Wanted: the housing that holds a robot's drive-wheel bearings against the gearbox. All distances run outward from the gearbox's face. The gearbox has a pilot 46 mm across and 2.4 mm high, and four M5 threads, 14 mm deep, on a 60 mm circle. A 7 mm arm plate with a 46 mm bore and matching clearance holes lies against that face. Two sealed ball bearings, 20 × 42 × 12 mm, stand 10 mm apart; their outer rings and the spacer between them make a 34 mm stack, which needs 0.4 mm of end float from the pilot. A 26 mm spacer on the shaft passes out to the wheel. The hub turns round the housing with a 98 mm hollow, and its web begins at 46.8 mm. The wheel puts up to 690 N on the bearings at 32.5 mm. Indoor use; 1,000 a year.

Spigot, seating face and bearing bore must run true to each other, so I turn all three in one chucking from 6061-T6 bar. That is why the 42 mm bore is open toward the gearbox and closed only by a lip at the far end. The housing is then drilled in a jig.

The lip's inner face lies at 36.8 mm, 34.4 from the pilot, which gives the 0.4 mm float. It is 2.5 mm thick with a 37 mm bore: enough to hold the outer ring, and well clear of the 26 mm spacer.

The spigot, 45.96 mm across, centres in the arm's bore and stops 0.9 mm short of the pilot, so the body clamps on the plate and not on the gearbox. The body is 70 mm across and ends at 39.3 mm. M5 × 50 screws reach 10.7 mm into the gearbox, and their 5 mm heads stay 2.5 mm from the turning web.

The model, in build123d:

```python
"""Bearing housing."""

import math
from build123d import *

CLEAR = {3: 3.4, 4: 4.5, 5: 5.5, 6: 6.6, 8: 9, 10: 11}  # ISO 273 medium
SLIP = 0.04
LEAD_IN = 0.5
GEAR_PILOT = 46
GEAR_PILOT_L = 2.4
GEAR_PCD = 60
ARM_LAND = 7
BEARING = (20, 42, 12)  # 6004-2RS
END_FLOAT = 0.4  # of the outer rings between the gearbox's pilot and the housing's lip; their stack scatters by 0.34 at worst
BEARING_Z = GEAR_PILOT_L + END_FLOAT
SPACER_L = 10
HOUSING_D = 70
HOUSING_LIP = (37, 2.5)
HOUSING_END = BEARING_Z + 2 * BEARING[2] + SPACER_L + HOUSING_LIP[1]
SPIGOT_Z = BEARING_Z + 0.5  # the housing's spigot stays clear of the gearbox's pilot
HANGING = (Align.CENTER, Align.CENTER, Align.MAX)


def cos(degrees):
    return math.cos(math.radians(degrees))


def sin(degrees):
    return math.sin(math.radians(degrees))


def ring(radius, count, first=0.0):
    return [(radius * cos(first + 360 * k / count), radius * sin(first + 360 * k / count)) for k in range(count)]


def outline(corners, inset=0.0):
    """The face within corners (x, y) or (x, y, radius), drawn in all round by inset."""
    points, path = [Vector(c[0], c[1]) for c in corners], []
    for k, corner in enumerate(corners):
        come, go = (points[k] - points[k - 1]).normalized(), (points[(k + 1) % len(points)] - points[k]).normalized()
        turn = math.atan2(come.cross(go).Z, come.dot(go))
        inward = Vector(-(come + go).Y, (come + go).X).normalized()
        tip = points[k] + inward * (inset / math.cos(turn / 2))
        radius = corner[2] - math.copysign(1, turn) * inset if len(corner) > 2 and corner[2] else 0
        lead, rise = radius * math.tan(abs(turn) / 2), math.copysign(radius / math.cos(turn / 2) - radius, turn)
        path.append((tip - come * lead, tip + inward * rise, tip + go * lead))
    edges = []
    for before, (start, middle, end) in zip(path[-1:] + path, path):
        if (start - before[2]).length > 1e-6:
            edges.append(Edge.make_line(before[2], start))
        if (end - start).length > 1e-6:
            edges.append(Edge.make_three_point_arc(start, middle, end))
    return Face(Wire(edges))


def turned(*steps, bore=0.0):
    """The half section of a round piece along z; each step is (diameter, from, to)."""
    corners = [(bore / 2, steps[0][1]), *(corner for d, z0, z1 in steps for corner in ((d / 2, z0), (d / 2, z1))), (bore / 2, steps[-1][2])]
    return Plane.XZ * outline(corners)


def rims(builder, *circles):
    """The round edges about z, each named as (diameter, z)."""
    return [e for e in builder.edges().filter_by(GeomType.CIRCLE) if any(abs(2 * e.radius - d) < 1e-3 and (e.arc_center - Vector(0, 0, z)).length < 1e-3 for d, z in circles)]


def drill(places, d, depth):
    """Holes that run from each place along its -z, as a screw's shank does."""
    with Locations(*places):
        Cylinder(d / 2, depth, align=HANGING, mode=Mode.SUBTRACT)


def at_level(points, z):
    return [Pos(x, y, z) for x, y in points]


with BuildPart() as housing:
    revolve(turned((GEAR_PILOT - SLIP, SPIGOT_Z, ARM_LAND), (HOUSING_D, ARM_LAND, HOUSING_END), bore=HOUSING_LIP[0]))
    drill([Pos(0, 0, HOUSING_END - HOUSING_LIP[1])], BEARING[1], HOUSING_END)
    chamfer(rims(housing, (GEAR_PILOT - SLIP, SPIGOT_Z), (BEARING[1], SPIGOT_Z), (HOUSING_D, ARM_LAND), (HOUSING_D, HOUSING_END)), LEAD_IN)
    drill(at_level(ring(GEAR_PCD / 2, 4, 45), HOUSING_END), CLEAR[5], HOUSING_END)

result = housing.part
```
